A ball robot's pendulum has two lobes, each built on one plate; make one plate that serves both. Datum: steer axis, y up. The inner face borders the axle's slot; units mount 20 mm above it.

Through the datum passes a 72.5 mm gear. A 32.5 mm pinion turns at (0, −50), its screw ending 4 mm above the inner face. Their case, 50 mm in radius, needs M5 at (±31, ±31) and 5 mm dowels at (±44, 0), and brings 47 Nm.

A battery, 165 × 110 mm, 2.5 kg, sits low at (0, −139). A 24 mm post with M10 screw joins the lobes 218 mm out, 17.5° left of plumb on one, right on the other.

M6: (±126, −170). M5: (154, −36), (154, −104). M4: (±96, −135), (±84, −6.5), (±150, −6.5), (±168, −22), (±168, −135), (−102, −36), (−102, −104), (−154, −36), (−154, −104).

Stay within x ±189 and 254 mm radius. Four yearly.

The mounting height makes this a 20 mm plate, and 6061 milled from the outer side takes nearly all features in one clamping. The outline is an arc of 246 mm radius cut off at x ±178, with a round head of 50 mm radius under the gear case.

The battery drops into a 166 × 111 mm pocket with a 4 mm floor, so its mass lies close to the slot and the pocket's walls hold it sideways. Six more pockets and two windows take out metal between the screw ribs; their corners have a 7 mm radius, for a stout cutter.

A 76 mm hole clears the gear. The pinion's 38 mm pocket keeps a 3 mm floor, 1 mm below its screw.

The two dowels take 47 Nm as 534 N each, about 11 MPa in their 10 mm deep holes. Both post positions are cut in every plate, each with a 3 mm deep seat for the post, so one plate serves either lobe.

The model, in CadQuery:

```python
"""Lobe plate."""

import math
import cadquery as cq

MODULE = 1.25
PINION_TEETH = 24
GEAR_TEETH = 56
GEAR_CENTRES = MODULE * (PINION_TEETH + GEAR_TEETH) / 2
GEAR_ROOM_D, PINION_ROOM_D = 76, 38
PLATE_T = 20
PLATE_FLOOR = 4
PINION_FLOOR = 3
TRUNNION_DOWEL_D = 5
CASE_R = 50
CASE_SCREW_PITCH = 62
CASE_DOWEL_X = 44
CASE_DOWEL_DEPTH = 10
STEER_RANGE = (-55, 90)  # degrees about the steer axis: 45 each way on the move, and 90 to fold the pendulum for its way into the ball
COVER_BLEND_R = 40
EDGE_R = 12
PLATE_HALF_W, PLATE_R, POCKET_R = 178, 246, 7
BATTERY = (165, 110, 86)
BATTERY_Y = -139
BAY_X, BAY_POCKETS_Y = (104, 161), ((-29, -13), (-97, -43), (-146, -111))
RIB_Y, RIB_SCREWS_X = (-36, -104), (-102, -154)
WINDOW_X, WINDOW_Y = (56, 90), (-76, -14)
WEDGE_ANGLE = sum(STEER_RANGE) / 2
POST_D, POST_SEAT, POST_R = 24, 3, 218
POST_SEAT_D = POST_D + 0.3
CRADLE_SCREW = (126, -170)
STRAP_Y = -135
STRAP_SCREW_X = 96
TANK_CLIP_SCREW_X = 154
TRAY_LIP_Y = -13
TRAY_SCREWS_X = (84, 150)
BELLY_SCREWS = [(s * 168, y) for s in (1, -1) for y in (-22, -135)]
THREAD = {3: (0.5, 2.5, 3.4, 6.2), 4: (0.7, 3.3, 4.5, 8), 5: (0.8, 4.2, 5.5, 9.5), 6: (1, 5, 6.6, 11), 8: (1.25, 6.8, 9, 14), 10: (1.5, 8.5, 11, 18)}
M4_DEPTH = 11
M5_DEPTH = 13
M6_DEPTH = 12
M10_SUNK = 10.5
DOWEL_PRESS = 0.02


def polar(radius, angle):
    return radius * math.cos(math.radians(angle)), radius * math.sin(math.radians(angle))


def grid(across, along, centre=(0, 0)):
    return [(centre[0] + sx * across / 2, centre[1] + sy * along / 2) for sx in (1, -1) for sy in (1, -1)]


def hanging(radius, angle):
    """A place on the pendulum, so many degrees to the side of plumb."""
    return polar(radius, angle - 90)


PINION_AT = (0, -GEAR_CENTRES)
CASE_SCREWS = grid(CASE_SCREW_PITCH, CASE_SCREW_PITCH)
CASE_DOWELS = [(s * CASE_DOWEL_X, 0) for s in (1, -1)]
POST_HOLES = [hanging(POST_R, s * WEDGE_ANGLE) for s in (-1, 1)]  # one for each lobe
CRADLE_SCREWS = [(s * CRADLE_SCREW[0], CRADLE_SCREW[1]) for s in (1, -1)]
STRAP_SCREWS = [(s * STRAP_SCREW_X, STRAP_Y) for s in (1, -1)]
TRAY_SCREWS = [(s * x, TRAY_LIP_Y / 2) for s in (1, -1) for x in TRAY_SCREWS_X]
TANK_CLIP_SCREWS = [(TANK_CLIP_SCREW_X, y) for y in RIB_Y]
RIB_SCREWS = [(x, y) for x in RIB_SCREWS_X for y in RIB_Y]
PLATE_M4_HOLES = STRAP_SCREWS + TRAY_SCREWS + RIB_SCREWS + BELLY_SCREWS


def tapped_hole(part, points, size, depth):
    """A blind thread, drilled three pitches deeper than it is tapped."""
    pitch, core = THREAD[size][:2]
    part = part.faces(">Z").workplane().pushPoints(points).hole(size, depth)
    return part.faces(">Z").workplane().pushPoints(points).hole(core, depth + 3 * pitch)


def screw_hole(part, points, size, counterbore_depth, depth=None):
    top = part.faces(">Z").workplane().pushPoints(points)
    return top.cboreHole(THREAD[size][2], THREAD[size][3], counterbore_depth, depth)


def plate_blank():
    corner_y = -math.sqrt(PLATE_R**2 - PLATE_HALF_W**2)
    blank = (
        cq.Workplane("XY")
        .moveTo(-PLATE_HALF_W, 0)
        .lineTo(-CASE_R, 0)
        .threePointArc((0, CASE_R), (CASE_R, 0))
        .lineTo(PLATE_HALF_W, 0)
        .lineTo(PLATE_HALF_W, corner_y)
        .threePointArc((0, -PLATE_R), (-PLATE_HALF_W, corner_y))
        .close()
        .extrude(PLATE_T)
    )
    blank = blank.edges("|Z").edges("<Y").fillet(COVER_BLEND_R)
    case_corners = cq.selectors.BoxSelector((-CASE_R - 1, -1, -1), (CASE_R + 1, 1, PLATE_T + 1))
    return blank.edges("|Z").edges(case_corners).fillet(POCKET_R)


def panel(x, y, z=0.0):
    """A pocket with round corners between two x and two y."""
    return (
        cq.Workplane("XY", origin=(sum(x) / 2, sum(y) / 2, z))
        .rect(abs(x[1] - x[0]), abs(y[1] - y[0]))
        .extrude(PLATE_T)
        .edges("|Z")
        .fillet(POCKET_R)
    )


plate = plate_blank()
plate = plate.edges("<Z").filter(lambda e: e.Center().y < -1).fillet(EDGE_R)

battery_x, battery_y = (BATTERY[0] + 1) / 2, (BATTERY[1] + 1) / 2
plate = plate.cut(panel((-battery_x, battery_x), (BATTERY_Y - battery_y, BATTERY_Y + battery_y), PLATE_FLOOR))
for s in (1, -1):
    for y in BAY_POCKETS_Y:
        plate = plate.cut(panel([s * x for x in BAY_X], y, PLATE_FLOOR))
    plate = plate.cut(panel([s * x for x in WINDOW_X], WINDOW_Y))

plate = plate.faces(">Z").workplane().hole(GEAR_ROOM_D)
plate = plate.cut(cq.Workplane("XY", origin=(*PINION_AT, PINION_FLOOR)).circle(PINION_ROOM_D / 2).extrude(PLATE_T))

plate = screw_hole(plate, POST_HOLES, 10, M10_SUNK)
plate = plate.cut(cq.Workplane("XY").pushPoints(POST_HOLES).circle(POST_SEAT_D / 2).extrude(POST_SEAT))
plate = tapped_hole(plate, CASE_SCREWS + TANK_CLIP_SCREWS, 5, M5_DEPTH)
plate = plate.faces(">Z").workplane().pushPoints(CASE_DOWELS).hole(TRUNNION_DOWEL_D - DOWEL_PRESS, CASE_DOWEL_DEPTH)
plate = tapped_hole(plate, CRADLE_SCREWS, 6, M6_DEPTH)
plate = tapped_hole(plate, PLATE_M4_HOLES, 4, M4_DEPTH)

result = plate
```
